In a plug-in relay, a conductor must join each normally open contact to its hollow plug pin. All heights are measured from the pin's tip, along the pin.

- The pin is a tube with a 1.68 mm bore. Its inner end is a funnel, 2.9 mm wide at its mouth at 13.9 mm.
- The contact's bracket ends in a fork 1.6 mm wide, open toward the pin, from 18.5 to 21.1 mm. Its centreline is parallel to the pin's and 4.94 mm away.
- The conductor is joined to the fork first. It then enters the pin blind, as three others enter theirs, and is soldered at the pin's tip.
- It carries 10 A at 250 V AC, in air of up to 70 C outside the relay.
- The two poles are mirror images of each other.
- Two per relay make 1,000,000 a year.

A piece of round copper wire does this job. It is cranked and cut off on a wire bender, then tinned for soldering.

The wire is 1.5 mm thick, which leaves 0.09 mm all round in the pin for solder. It carries 10 / 1.77 = 5.7 A/mm². Over about 24 mm of length that is 0.24 milliohm, or 0.02 W at 10 A.

Both bends have the same radius, 1.6 mm, and lie in one plane. The same piece therefore serves both poles: it is only turned. The first bend begins beyond the fork, so the wire lies straight over the fork's full 2.6 mm.

Both ends are chamfered by 0.4 mm to a 0.7 mm tip. In the 2.9 mm funnel the tip may arrive (2.9 - 0.7) / 2 = 1.1 mm off centre and still be caught; a blunt end would allow 0.7 mm. The wire stops 0.2 mm inside the pin's tip.

CAD program (OpenSCAD, mm):

```openscad
// NO link. y runs along the pin toward its tip, which is at y = 61.8: a height above the tip is 61.8 - y.

$fn = 96;
eps = 0.01;

SEAT_Y = 51.8;
PIN_CIRCLE = 17.45;
PIN_L = 10;
PINS = [for (i = [0:7]) PIN_CIRCLE / 2 * [sin(22.5 + 45 * i), -cos(22.5 + 45 * i)]];
POLE_Z = 6;
SWING = 2.6;  // 0.8 of contact gap and 0.29 of overtravel (0.38 N), both set by bending the brackets
BLADE_Z = 3.6;
BLADE_X = 9;
CONTACT_ARM = 24;
GAP = 0.8;
FIXED_H = 0.6;
MOVING_H = 0.7;
BRACKET_T = 0.8;
FORK_Y = 40.7;
LINK_D = 1.5;
LINK_R = 1.6;
LINK_Y = 45.2;
LINK_POINT = 0.4;
NO_Z = POLE_Z + BLADE_Z + CONTACT_ARM * sin(SWING) - GAP - MOVING_H - FIXED_H - BRACKET_T / 2;
NO_LINK = [[BLADE_X, NO_Z], PINS[2]];  // normally open: pins 3 and 6

// Straight wire along +z, with its chamfered end at the origin
module leg(length) {
    r = LINK_D / 2;
    rotate_extrude()
        polygon([[0, 0], [r - LINK_POINT, 0], [r, LINK_POINT], [r, length], [0, length]]);
}

// Quarter bend about the origin, from +x to +y
module bend() {
    rotate_extrude(angle = 90)
        translate([LINK_R, 0])
            circle(d = LINK_D);
}

// Cranked wire that runs from a bracket's fork down through a pin; the pin is on x = 0
module wire(link) {
    crank = norm(link[0] - link[1]);
    end_y = SEAT_Y + PIN_L - 0.2;

    // fork end
    translate([crank, FORK_Y, 0])
        rotate([-90, 0, 0])
            leg(LINK_Y - LINK_R - FORK_Y + eps);
    translate([crank - LINK_R, LINK_Y - LINK_R, 0])
        bend();

    // crank
    translate([LINK_R - eps, LINK_Y, 0])
        rotate([0, 90, 0])
            cylinder(d = LINK_D, h = crank - 2 * LINK_R + 2 * eps);

    // pin end
    translate([LINK_R, LINK_Y + LINK_R, 0])
        rotate([0, 0, 180])
            bend();
    translate([0, end_y, 0])
        rotate([90, 0, 0])
            leg(end_y - LINK_Y - LINK_R + eps);
}

wire(NO_LINK);
```
